The front corner posts of a chilled cabinet are 20 mm square bars of phenolic laminate. Their inner side lies on a cold wall, and their outer side faces room air behind a plastic cover. That outer side must not sweat.

- Face to cover: 20 mm wide and 716 mm high. Its front edge lies against a frame, its rear edge against other insulation.
- The cover's inside is 6 mm from the face at the closest place, the front edge. It leaves this room up to the bar's upper end.
- The wall is at 5 °C, the room at 25 °C and 60% humidity.
- Needed: 200 a year, the same for left and right. There is no load.

Bare laminate is not enough. With 0.07 m²K/W in the bar and 0.12 in the air film, its face settles near 12 °C, well under the dew point of about 17 °C. Five millimetres of closed-cell foam add 0.14 and lift the surface to about 18 °C. Closed cells also keep damp out of the strip itself.

That sum takes room air that moves freely over the strip. Where the air behind the cover stands still, gap and cover add about 0.06 at the front edge, and the surface there drops to about 16 °C. At the rear edge the gap is 10 mm and more, gap and cover add about 0.18, and the surface drops to about 13 °C. Both are below the dew point. So a first cabinet must run at 25 °C and 60% humidity with its covers on, and its strips be checked for water, before the rest are cut.

Five millimetres is also what fits: it leaves 1 mm to the cover at the closest place. The strip is 716 mm high, as the bar is, and the cover leaves room for that. A strip of 674 mm would leave the top 42 mm of the bar bare, at about 12 °C, and they would sweat.

At 19.5 mm it is half a millimetre narrower than the bar, to keep clear of the front frame. A flat strip with 2 mm corners is cut on a steel-rule die in one stroke, and fits either side.

CAD program (build123d, mm):

```python
"""Upright foam, drawn flat: x runs from front to rear, and y is the height above the ground, 276 at the bar's lower end."""

from build123d import *

WALL = 3  # formed covers
SKIRT_Z = 22
PLATE_T = 6
POST_L = 75
BOTTOM_Z = SKIRT_Z + WALL
BOTTOM_TOP = BOTTOM_Z + PLATE_T
BRIDGE_Z = BOTTOM_TOP + POST_L
BRIDGE_TOP = BRIDGE_Z + PLATE_T
DECK_Z = BRIDGE_TOP + POST_L
DECK_TOP = DECK_Z + PLATE_T
FLOOR_Z, FLOOR_T = DECK_TOP + POST_L, 4
FLOOR_TOP = FLOOR_Z + FLOOR_T
CELL_FRONT = -252
BREAK_T = 4
WALL_Z = FLOOR_TOP + BREAK_T
UPRIGHT = 20
THIN_STRIP_T = 5
UPRIGHT_FOAM_TOP = 992  # the bar's upper end
UP = (0, 0, 1)


def profile(*corners):
    """A face through corners (u, v), or (u, v, radius) where they are rounded."""
    with BuildSketch() as sketch:
        area = sum(a[0] * b[1] - a[1] * b[0] for a, b in zip(corners, corners[1:] + corners[:1]))
        Polygon(*[c[:2] for c in (corners if area > 0 else corners[::-1])], align=None)
        for u, v, radius in (c for c in corners if len(c) > 2):
            fillet(sketch.vertices().sort_by_distance((u, v, 0))[0], radius)
    return sketch.face()


def sheet(u, v, radius=2):
    return profile((u[0], v[0], radius), (u[1], v[0], radius), (u[1], v[1], radius), (u[0], v[1], radius))


with BuildPart() as foam:
    extrude(sheet((CELL_FRONT + 0.5, CELL_FRONT + UPRIGHT), (WALL_Z, UPRIGHT_FOAM_TOP)), THIN_STRIP_T, dir=UP)

result = foam.part
```
